At the inboard end of a wheel drive, a fixed plate holds an encoder on one face and a slip ring on the other, both light and with almost no torque. From the drive's axis, it stands on three M4 pillars at 40 mm radius, at 30, 150 and 270 degrees; the encoder takes two M3 screws at 28 mm, at 0 and 180 degrees, which reach 4 mm into the plate, and the slip ring three at 17.5 mm, at 90, 210 and 330 degrees. A turning hose 10.6 mm across passes through the middle, the finished drive must slip through a 92 mm bore, and four plates are needed a year.

With such light loads a flat disc is enough, so I cut it by laser from 5052-H32 sheet; the shape needs no turning or milling.

The bore that the drive slips through sets the outside. At 91 mm the disc has 0.5 mm of room all round, and still leaves 3.25 mm of metal outside the pillars' clearance holes.

The encoder's screws set the thickness: 4 mm takes their full reach and gives eight turns of M3 thread, plenty for parts of a few dozen grams. All five M3 holes are tapped in the plate itself, since nuts for the slip ring would lie under the encoder, and the encoder's own screws end flush with the far face, with nothing left for a nut to grip. The middle hole is 14 mm, 1.7 mm clear of the turning hose. Tumbling takes off the burrs, which could otherwise cut the cables nearby.

The model, in CadQuery:

```python
"""Tail plate."""

import math
import cadquery as cq

CLEAR = {3: 3.4, 4: 4.5, 5: 5.5, 6: 6.6, 8: 9}
PILLAR_R = 40
TAIL_T, TAIL_R, TAIL_HOLE = 4, 45.5, 14
ENCODER_SCREW_R = 28
SLIP_SCREW_R = 17.5


def polar(r, angle):
    return r * math.cos(math.radians(angle)), r * math.sin(math.radians(angle))


def circle_of(r, count, start=0):
    return [polar(r, start + k * 360 / count) for k in range(count)]


PILLAR_HOLES = circle_of(PILLAR_R, 3, 30)
ENCODER_HOLES, SLIP_HOLES = circle_of(ENCODER_SCREW_R, 2), circle_of(SLIP_SCREW_R, 3, 90)

plate = cq.Workplane("XY").circle(TAIL_R).circle(TAIL_HOLE / 2).extrude(TAIL_T)
for points, d in ((PILLAR_HOLES, CLEAR[4]), (ENCODER_HOLES + SLIP_HOLES, 3)):
    plate = plate.cut(cq.Workplane("XY").pushPoints(points).circle(d / 2).extrude(TAIL_T))

result = plate
```
